A patrol robot's 9 kg battery, 160 × 310 × 135 mm, has to slide in from the rear and be carried by one hand on the part that holds it; measure from the top of the steel floor plate, on the centre line, at the wheel axle. The battery is centred 20 mm behind the axle, over a 130 mm wide opening in the floor, and must pass under a beam 148 mm up; at the front a welded keeper 163.5 mm ahead of the axle leaves a gate 61 mm wide and 3.5 mm high, and at the rear the floor has two M6 threads, 120 mm apart and 278 mm behind the axle. Two straps hold the battery down on foam strips, squeezed to 3.5 mm, at M5 points 90 mm apart across and 338 mm apart along, the rear skirt's inner face lies 298 mm behind the axle with M4 screws at ±88 mm, 45 mm up, and ±62 mm, 27 mm up, and two are needed a year.

I treat it as a drawer: one piece of 3 mm 5052 aluminium, laser-cut and bent, light to carry and formable with a bend radius equal to its thickness.

The sides are folded up 30 mm along the battery, 0.5 mm clear of it, and the foam keeps its lower edges above the 3 mm bends. The sides locate it sideways and stiffen the tray lengthwise when it is lifted out. Across the opening the flat sheet is enough: it rests on the steel along both edges, and the foam strips, 20 mm inside them, load it with 44 N each from the battery's weight, which stresses it by about 2 MPa. The straps' squeeze on the foam comes on top, but even ten times that load would mean only 20 MPa, and this sheet yields at 160 MPa or more. A tongue 60 mm wide slips through the keeper's gate, so the front needs no screw that a hand couldn't reach. Two 6.6 mm holes at the rear take the only screws that hold the tray to the floor.

The rear end is bent up into a flange 200 mm wide and 65 mm high. It has a 90 × 25 mm hand slot, and four holes for pressed-in M4 nuts that carry the skirt. Four 5 mm holes take pressed-in studs for the straps, so their nuts go on from above.

The part in build123d (millimetres):

```python
"""Battery tray. A drawer on the floor plate: its tongue goes under the keeper, two screws hold its rear, and its flange has a hand slot and carries the rear skirt."""

from build123d import *

X, Y, Z = Vector(1, 0, 0), Vector(0, 1, 0), Vector(0, 0, 1)
SIDES = (1, -1)  # the robot's left (+x), then its right; it drives toward -y
CLEAR = {3: 3.4, 4: 4.5, 5: 5.5, 6: 6.6, 8: 9}  # clearance holes, ISO 273
CLINCH_HOLE = {4: 5.4, 6: 8.7}
BASE_HL = 300
SKIRT_SCREWS = [(s * x, z) for x, z in ((88, 70), (62, 52)) for s in SIDES]
SIDE_T = 2
FLOOR_Z = 21
FLOOR_T = 4
FLOOR_TOP = FLOOR_Z + FLOOR_T
END_FLANGE_TOP = 90
BATTERY = (160, 310, 135)
BATTERY_Y = 20
TRAY_T, TRAY_H, TRAY_PLAY, TRAY_FLANGE_HW, HAND_SLOT, HAND_SLOT_Z = 3, 30, 0.5, 100, (90, 25), 66
TRAY_FRONT = -163
TRAY_TONGUE = (60, 11)
TRAY_SCREW = (60, 278)
STRAP_X = 45
STUD_D = 5
STRAP_STUD_Y = 169
ON_BASE = (Align.CENTER, Align.CENTER, Align.MIN)


def grid(pitch_x, pitch_y, centre=(0, 0)):
    return [(centre[0] + sx * pitch_x / 2, centre[1] + sy * pitch_y / 2) for sx in SIDES for sy in SIDES]


def boss(d, start, way, length, mode=Mode.ADD):
    with Locations(Plane(start, z_dir=way)):
        Cylinder(d / 2, length, align=ON_BASE, mode=mode)


def hole(d, start, way, depth):
    boss(d, start, way, depth, Mode.SUBTRACT)


def outline(points, radius=0, plane=Plane.XY, grow=0):
    """A polygon, grown or shrunk, with one radius at all corners or one for each."""
    with BuildSketch(plane) as sketch:
        Polygon(*(points := grown(points, grow)), align=None)
        for point, r in zip(points, radius if isinstance(radius, list) else [radius] * len(points)):
            if r:
                fillet(vertices().sort_by_distance((*point, 0))[0], r)
    return sketch.sketch


def shifted(points, by):
    """A polyline moved to its right by so much, corners kept sharp."""
    ways = [(Vector(*b) - Vector(*a)).normalized() for a, b in zip(points, points[1:])]
    sides = [Vector(way.Y, -way.X) for way in ways]
    moved = [Vector(*p) + (a + b) * (by / (1 + a.dot(b))) for p, a, b in zip(points, sides[:1] + sides, sides + sides[-1:])]
    return [(p.X, p.Y) for p in moved]


def grown(points, by):
    """An anticlockwise polygon with its sides moved outward."""
    return shifted([points[-1], *points, points[0]], by)[1:-1] if by else list(points)


def bent(points, thickness, radius, plane=Plane.XY):
    """The section of a bent strip: its metal lies to the right of the polyline."""
    lefts = [(Vector(*b) - Vector(*a)).cross(Vector(*c) - Vector(*b)).Z > 0 for a, b, c in zip(points, points[1:], points[2:])]
    near = [0, *(radius + thickness * (not left) for left in lefts), 0]
    far = [0, *(radius + thickness * left for left in lefts), 0]
    return outline([*points, *shifted(points, thickness)[::-1]], near + far[::-1], plane)


STRAP_STUDS = grid(2 * STRAP_X, 2 * STRAP_STUD_Y, (0, BATTERY_Y))
TRAY_SCREWS = [(s * TRAY_SCREW[0], TRAY_SCREW[1]) for s in SIDES]

inside, flange = BATTERY[0] / 2 + TRAY_PLAY, BASE_HL - SIDE_T - TRAY_T
flat, tongue, tip = inside - TRAY_T, TRAY_TONGUE[0] / 2, TRAY_FRONT - TRAY_TONGUE[1]
half = [(tongue - 4, tip), (tongue, tip + 4), (tongue, TRAY_FRONT), (flat, TRAY_FRONT), (flat, flange - 60), (TRAY_FLANGE_HW, flange - 30), (TRAY_FLANGE_HW, flange - 8)]
with BuildPart() as part:
    extrude(outline(half + [(-x, y) for x, y in half[::-1]], [2, 2, 0, 6, 10, 10, 0, 0, 10, 10, 6, 0, 2, 2]), TRAY_T)
    channel = [(-inside, TRAY_H), (-inside, TRAY_T), (inside, TRAY_T), (inside, TRAY_H)]
    extrude(bent(channel, TRAY_T, TRAY_T, Plane.XZ.offset(-BATTERY_Y)), BATTERY[1] / 2, both=True)
    extrude(bent([(flange - 10, TRAY_T), (flange, TRAY_T), (flange, END_FLANGE_TOP - FLOOR_TOP)], TRAY_T, TRAY_T, Plane.YZ), TRAY_FLANGE_HW, both=True)
    with BuildSketch(Plane((0, flange, HAND_SLOT_Z - FLOOR_TOP), X, Y)):
        SlotOverall(*HAND_SLOT)
    extrude(amount=TRAY_T, mode=Mode.SUBTRACT)
    for x, z in SKIRT_SCREWS:
        hole(CLINCH_HOLE[4], (x, flange, z - FLOOR_TOP), Y, TRAY_T)
    for points, d in ((STRAP_STUDS, STUD_D), (TRAY_SCREWS, CLEAR[6])):
        for x, y in points:
            hole(d, (x, y, 0), Z, TRAY_T)

result = part.part
```
